A camera drone's retracting leg hangs between two upright plates. This part fixes them under the floor board.

Datum: the board's underside, z = 0; x outward from the aircraft's middle; y from the part's own middle.

- Board holes, 2.7 mm: x = 86 and 110, y = ±16.
- Plates stand against y = ±20.5, with 2.7 mm holes at x = 80 and 130, z = −8.
- A 12 mm tube runs along y at x = 68, z = −9.5, and must not slide.
- A strap to the opposite leg lies at z = −19, with 3.1 mm holes at x = 59.5, y = ±15.5.
- Clear solder joints around x = 100 and screw heads, 2.4 mm high, at x = 119.5.
- Stay within x = 50 to 136, and above z = −20.
- A hard landing lifts the leg with 80 N at x = 262.
- One part for both sides; 1,000 a year.

The landing load twists the base with 80 N × 164 mm = 13 N m about its board screws. Between board and strap, 19 mm apart, that is a pull of nearly 700 N, so the strap's two M3 threads run 7 mm deep into the side walls at the inner end. Aluminium 6061-T6 holds these threads. At 1,000 a year it is milled from plate.

The block is 12 mm deep under the board and 19 mm only from x = 56 to 78, where it reaches the strap. Its middle is cut right through. This leaves side walls of 9 mm, thinned to 7.5 mm in places, which is where all the screws and the tube's bores are. The 12.1 mm bores let the tube slide in, and an M3 set screw from below locks it.

Two reliefs, 3.5 mm deep, clear the solder joints and screw heads, so the base lies flat on the board.

The part in CadQuery (millimetres):

```python
"""Gear base. Origin under the bottom board, on the aircraft's middle plane."""

import cadquery as cq

BOARD_Z = 452
HINGE_L = 41
GEAR_IN = 56
GEAR_OUT = 134
GEAR_H = 19
GEAR_TOP_SCREWS = [(x, y) for x in (86, 110) for y in (-16, 16)]
GEAR_RELIEF, RAIL_GRUB_Y = 3.5, 15.5
GEAR_TIE_SCREWS = [(59.5, y) for y in (-15.5, 15.5)]
GEAR_PLATE_SCREWS = ((80, 444), (130, 444))
RAIL_D = 12
UPPER_X = 68
UPPER_Z = 442.5
ARM_PAD_R = 100
PITCH = {2: 0.4, 2.5: 0.45, 3: 0.5}


def oblong(x0, x1, half_width, z0, z1, r=0):
    """A block from x0 to x1 and z0 to z1, centred on y, with rounded upright edges."""
    block = (
        cq.Workplane("XY", origin=((x0 + x1) / 2, 0, z0))
        .rect(x1 - x0, 2 * half_width)
        .extrude(z1 - z0)
    )
    return block.edges("|Z").fillet(r) if r else block


def tapped(d, plane, spots, depth):
    """A blind metric thread; its core hole runs three pitches further."""
    way = 1 if depth > 0 else -1
    thread = cq.Workplane(plane).pushPoints(spots).circle(d / 2).extrude(depth)
    core = (
        cq.Workplane(plane)
        .pushPoints(spots)
        .circle((d - PITCH[d]) / 2)
        .extrude(depth + way * 3 * PITCH[d])
    )
    return thread.union(core)


GEAR_RELIEFS = ((ARM_PAD_R - 6.5, ARM_PAD_R + 6.5), (113.5, GEAR_OUT + 1))  # clear of the arm leads' solder joints and the bracket screws

half = HINGE_L / 2

part = oblong(GEAR_IN, GEAR_OUT, half, -12, 0, 1).union(
    oblong(GEAR_IN, 78, half, -GEAR_H, -12, 1)
)
for x0, x1 in GEAR_RELIEFS:
    part = part.cut(oblong(x0, x1, half + 1, -GEAR_RELIEF, 0))
part = part.cut(oblong(84, 126, half - 7.5, -GEAR_H, 0, 4))
part = part.cut(oblong(GEAR_IN + 3, GEAR_OUT - 3, half - 9, -GEAR_H, 0, 4))

top_screws = cq.Workplane("XY").pushPoints(GEAR_TOP_SCREWS).circle(2.5 / 2).extrude(-12)
rail = (
    cq.Workplane("XZ", origin=(UPPER_X, 0, UPPER_Z - BOARD_Z))
    .circle((RAIL_D + 0.1) / 2)
    .extrude(half, both=True)
)
part = part.cut(top_screws).cut(rail)

plate_spots = [(x, z - BOARD_Z) for x, z in GEAR_PLATE_SCREWS]
for s in (1, -1):
    side = cq.Plane.named("XZ", origin=(0, s * half, 0))
    part = part.cut(tapped(2.5, side, plate_spots, s * 7))

bottom = cq.Plane.named("XY", origin=(0, 0, -GEAR_H))
part = part.cut(tapped(3, bottom, GEAR_TIE_SCREWS, 7))

rail_grub = (
    cq.Workplane("XY", origin=(UPPER_X, RAIL_GRUB_Y, UPPER_Z - BOARD_Z))
    .circle(3 / 2)
    .extrude(-GEAR_H)
)
result = part.cut(rail_grub)
```
